Cables to a moving solder pot are held by lined P-clips where the steelwork is too thin, or ends too soon, to take a screw. Design one lug for three places.

- The clip has a band 12 mm wide and 1.5 mm thick, and an M5 × 6 screw. It must be possible to change it from one side.
- Place 1: flat under a 40 mm square tube with a 2 mm wall, which must not be drilled.
- Place 2: on edge on an 8 mm steel table, with the screw 18 mm outside the table's edge.
- Place 3: flat on the same table, with the screw 37 mm outside its edge. A casing wall stands 8 mm in from that edge.
- Allow a tug of 50 N on the cable, at most 49 mm outside the table's edge.
- Near 70 °C, painted steelwork.
- 360 a year.

Place 3 sets the length: 37 mm of overhang and 8 mm of lap up to the casing put the screw 45 mm from the root. The same 45 mm gives 27 mm of lap at place 2, and under the tube the lug simply lies flat. One shape fits all three.

It is laser cut from 5 mm S235 plate, 24 mm wide and 67 mm long, and welded on. The M5 thread is tapped straight into the plate. After the 1.5 mm band, the 6 mm screw has 4.5 mm of thread and doesn't come through, so the tube stays undrilled and no nut is needed.

A tug of 50 N at 49 mm gives 2.45 N m. On a section modulus of 24 × 5² / 6 = 100 mm³ that is 25 MPa.

The free end reaches 22 mm past the screw to back the clip's band, and its corners are rounded to 5 mm so that they don't cut cables.

The model, in build123d:

```python
"""Clip lug."""

import math
from build123d import *

CLIP_LUG = (24, -22, 45, 5)  # wide, its ends from the screw, thick
UP = (0, 0, 1)
RIGHT = (1, 0, 0)
REAR = (0, 1, 0)
CUT = Mode.SUBTRACT


def outline(*points):
    """A face through corners (a, b) or (a, b, radius)."""
    spots, ends, edges = [Vector(p[0], p[1]) for p in points], [], []
    for k, (p, spot) in enumerate(zip(points, spots)):
        back, on = (spots[k - 1] - spot).normalized(), (spots[(k + 1) % len(spots)] - spot).normalized()
        radius, half = p[2] if len(p) > 2 else 0, math.radians(back.get_angle(on)) / 2
        ends.append((spot + back * radius / math.tan(half), spot + on * radius / math.tan(half)))
        if radius:
            edges.append(Edge.make_three_point_arc(ends[k][0], spot + (back + on).normalized() * (radius / math.sin(half) - radius), ends[k][1]))
    edges += [Edge.make_line(a[1], b[0]) for a, b in zip(ends, ends[1:] + ends[:1]) if (a[1] - b[0]).length > 1e-6]
    return Face(Wire.combine(edges)[0])


def prism(face, axis, start, end, mode=Mode.ADD):
    """Extrudes a face along an axis. The face is drawn in (y, z) for "x", (x, z) for "y" and (x, y) for "z"."""
    plane, way = {"x": (Plane.YZ, RIGHT), "y": (Plane.XZ, REAR), "z": (Plane.XY, UP)}[axis]
    extrude(face.moved(Location(Vector(way) * start) * plane.location), amount=end - start, dir=way, mode=mode)


def rounds(d, axis, start, end, centres=((0, 0),), mode=Mode.ADD):
    """Cylinders along an axis; centres are given as for prism."""
    low, way = min(start, end), {"x": RIGHT, "y": REAR, "z": UP}[axis]
    origins = [{"x": (low, a, b), "y": (a, low, b), "z": (a, b, low)}[axis] for a, b in centres]
    add([Solid.make_cylinder(d / 2, abs(end - start), Plane(origin, z_dir=way)) for origin in origins], mode=mode)


def bores(d, axis, start, end, centres=((0, 0),)):
    rounds(d, axis, start, end, centres, CUT)


wide, tip, root, t = CLIP_LUG
with BuildPart() as lug:
    prism(outline((-wide / 2, tip, 5), (wide / 2, tip, 5), (wide / 2, root), (-wide / 2, root)), "z", -t, 0)
    bores(5, "z", -t, 0)

result = lug.part
```
